Seven LEDs under an instrument's deck show its status. They should look like one even strip of light, and spills must not reach them. The job is the window above them.

- The deck is 2.5 mm thick. Its opening is 96.4 x 6.4 mm with fully round ends. All positions are from the centre of this opening, at the deck's top face.
- Under the deck a beam has a pocket 100.4 x 12.4 mm with corners of 3.2 mm radius, widened to 14 mm over the middle 14 mm. The pocket's floor is 4 mm down.
- An aperture of 88 x 9 mm goes on down through that floor. The LED board's upper face is 19.5 mm down.
- The top is wiped by hand with 70% ethanol and dilute bleach, and should leave no step that holds liquid.
- Yearly need: 1,000.

I chose opal polycarbonate because it scatters the light of the seven LEDs, where a clear window would show seven points. It is injection moulded, which forms the bar and its flange in one piece.

The bar is 96 x 6 mm with round ends, so it has 0.2 mm of clearance all round in the opening. It stands 2.5 mm above its flange and ends flush with the deck, which leaves no step for liquid.

The flange is 100 x 12 mm and 1.5 mm thick, and fills the depth of the pocket. It reaches 2.8 mm under the deck along the sides and 1.8 mm at the ends. That overlap keeps the bar from coming out upward and gives a film of sealant somewhere to sit. Left open, the 0.2 mm gap round the bar would be a groove 2.5 mm deep that holds liquid. So enough silicone goes on the flange to rise through the gap as the beam is screwed up, and the excess is wiped off flush with the deck. From below, the beam's floor supports it against a hand that presses while wiping.

The moulding gate is on the flange's long edge, where the pocket is wider. Its mark stays out of sight, and the bar fits either way round.

The part in build123d (millimetres):

```python
"""Light bar. z = 0 is the flange's upper face, at the deck's underside: 2.5 mm below the deck's top face."""

from build123d import *

SHEET = 2.5
LIGHT = (6, 96)
LIGHT_FLANGE = 1.5


def both(half, middle=0):
    return middle - half, middle + half


def rect(u, v, r=0, mode=Mode.ADD):
    """A rectangle between limits, in the current sketch."""
    with Locations((sum(u) / 2, sum(v) / 2)):
        size = abs(u[1] - u[0]), abs(v[1] - v[0])
        RectangleRounded(*size, r, mode=mode) if r else Rectangle(*size, mode=mode)


def slab(x, y, z, r=0, mode=Mode.ADD, draft=0):
    """A box between limits, with rounded upright corners; it narrows from z[0] to z[1] by the draft."""
    with BuildSketch(Plane.XY.offset(z[0])) as plan:
        rect(x, y, r)
    extrude(plan.sketch, z[1] - z[0], taper=draft, mode=mode)


with BuildPart() as p:
    with BuildSketch():
        SlotOverall(LIGHT[1], LIGHT[0], rotation=90)
    extrude(amount=SHEET)
    slab(both(LIGHT[0] / 2 + 3), both(LIGHT[1] / 2 + 2), (-LIGHT_FLANGE, 0), 3)

result = p.part
```
